In a miniature gearbox, one end of a hardened steel shaft needs a bearing in a thin aluminium deck. An idling gear rests on the same bearing's end.

Taking the deck's upper face as zero:
- The deck is 1.4 mm thick, with a 2.5 mm hole reamed through. A motor lies directly against its underside.
- The journal is 1.288 mm across and ends at -1.2 mm, with a 0.15 mm chamfer.
- The gear's plain end, 2.15 mm across, runs at +0.2 mm. A wheel 8.5 mm across turns just above, from +0.3 mm.
- Radial load is up to 65 N at stall. The shaft turns at up to 970 rpm, the gear at 8,900 rpm with little thrust.
- Grease for life.

Quantity: 3,000 a year.

Shaft and gear both rub on this part, so it is turned from phosphor bronze, which runs well in grease against hardened steel; the gear is bronze too, but presses only lightly. At stall the bore sees 65 / (1.3 x 1.1) = 45 MPa, at almost no speed.

The shank is 2.525 mm across, 0.025 mm tight in its hole. Pressing closes the bore, so the bush goes in on a mandrel that sizes it back to 1.3 mm and leaves the journal 0.012 mm of play. At 1.3 mm long, the shank stops 0.1 mm short of the motor.

A flange 3.2 mm across and 0.2 mm thick stops the bush at its depth and puts the thrust face at the height the gear needs. It stays 0.1 mm under the wheel. The bore has a 0.15 mm lead-in at the flange, because the shaft enters there blind during assembly.

The part in CadQuery (millimetres):

```python
"""Lower front bush, flange up. Z = 0 is the lower end of its shank, 1.3 below the deck's upper face."""

import cadquery as cq

SMALL_LEAD_IN = 0.15
FRONT_BORE_D = 1.3
BUSH_FLANGE_H = 0.2
BUSH_TIGHT = 0.025
SEAT_D = 2.5
LENGTH = 1.3
FLANGE_D = 3.2


def turned(profile):
    """The half section through points (diameter, height), ready to revolve about Z."""
    return cq.Workplane("XZ").polyline([(d / 2, z) for d, z in profile]).close()


def bored(profile, bore):
    """The half section of a ring whose bore has a lead-in at its top."""
    length = profile[-1][1]
    return turned([(bore, 0), *profile, (bore + 2 * SMALL_LEAD_IN, length), (bore, length - SMALL_LEAD_IN)])


def bush_blank(seat_d, length, flange_d, flange_h):
    """From the end of the shank up to the flange."""
    d, top = seat_d + BUSH_TIGHT, length + flange_h
    return [(d - SMALL_LEAD_IN, 0), (d, SMALL_LEAD_IN), (d, length), (flange_d, length), (flange_d, top)]


blank = bush_blank(SEAT_D, LENGTH, FLANGE_D, BUSH_FLANGE_H)

result = bored(blank, FRONT_BORE_D).revolve(360, (0, 0, 0), (0, 1, 0))
```
